- When a tool changer's arm moves down from its gearbox, this part must lock the plunger that holds a tool; when the arm is back up, it must free it.
- Heights from the arm's upper face, on the part's vertical axis.
- Arm: hole of 7 mm from 0 to −3, then 12 mm to −12.5. A cup continues the 12 mm bore from −17.5 to its floor at −50.
- Gearbox: flat steel face at +75 with the arm up. The part slides over it through 60°, 51 mm from the arm's axis.
- Plunger: 11.8 mm rod, crosswise at −10, its end forked 7.4 mm wide and 7 deep. The end stands 7 mm from the axis when out, about 4 with a tool held, and runs 3 mm past it while a tool enters.
- Spring below: 11 mm outside, 15 mm long with the arm up.
- Load: 90 N from the plunger.
- Coolant, chips. 600 a year.

The gearbox's face does the switching, so the pin needs no drive of its own. With the arm up, the face holds the pin down and only its 6.9 mm stem stands in the plunger's fork. The cone waits 1.1 mm below the rod. As the arm leaves, the spring lifts the pin by up to 14 mm, until the cone's shoulder meets the end of the 12 mm bore, which also keeps the pin in.

The cone grows from 9.6 to 11.9 mm over 12 mm. It is too wide for the fork and bears on its tips, and blocks a plunger standing anywhere from 2.4 to 3.9 mm back. A straight step would fit only one position and leave play at the others.

At 5.4° a side the slope is 0.095. Two greased steel contacts at about 0.1 each should hold that, so 90 N should not drive the pin down; this is to be tested.

It is turned from 42CrMo4, then hardened and ground, because the tip rubs on the face at every change.

The model, in CadQuery:

```python
"""Safety pin. Wedges the plunger against the holder once the arm has left the gearbox's face."""

import cadquery as cq

GUIDE_Y = 400
ARM_Y = 475
PIN_D = 7
PIN_BODY = 12
PIN_Z = (-35, -17)
PIN_CONE = (9.6, 12)  # 1 in 5.3, self-locking: it wedges the plunger anywhere from 2.4 to 3.9 back, and a seated holder leaves it about 3 back
SAFETY_PIN = [(PIN_BODY / 2 - 0.56, PIN_Z[0]), (PIN_BODY / 2 - 0.06, PIN_Z[0] + 0.5), (PIN_BODY / 2 - 0.06, PIN_Z[1] - PIN_CONE[1]), (PIN_CONE[0] / 2, PIN_Z[1]), (PIN_D / 2 - 0.06, PIN_Z[1]),
              (PIN_D / 2 - 0.06, ARM_Y - GUIDE_Y - 0.5), (PIN_D / 2 - 0.56, ARM_Y - GUIDE_Y)]  # radius, z

result = (
    cq.Workplane("XZ")
    .polyline([(0, SAFETY_PIN[0][1]), *SAFETY_PIN, (0, SAFETY_PIN[-1][1])])
    .close()
    .revolve(360, (0, 0, 0), (0, 1, 0))
)
```
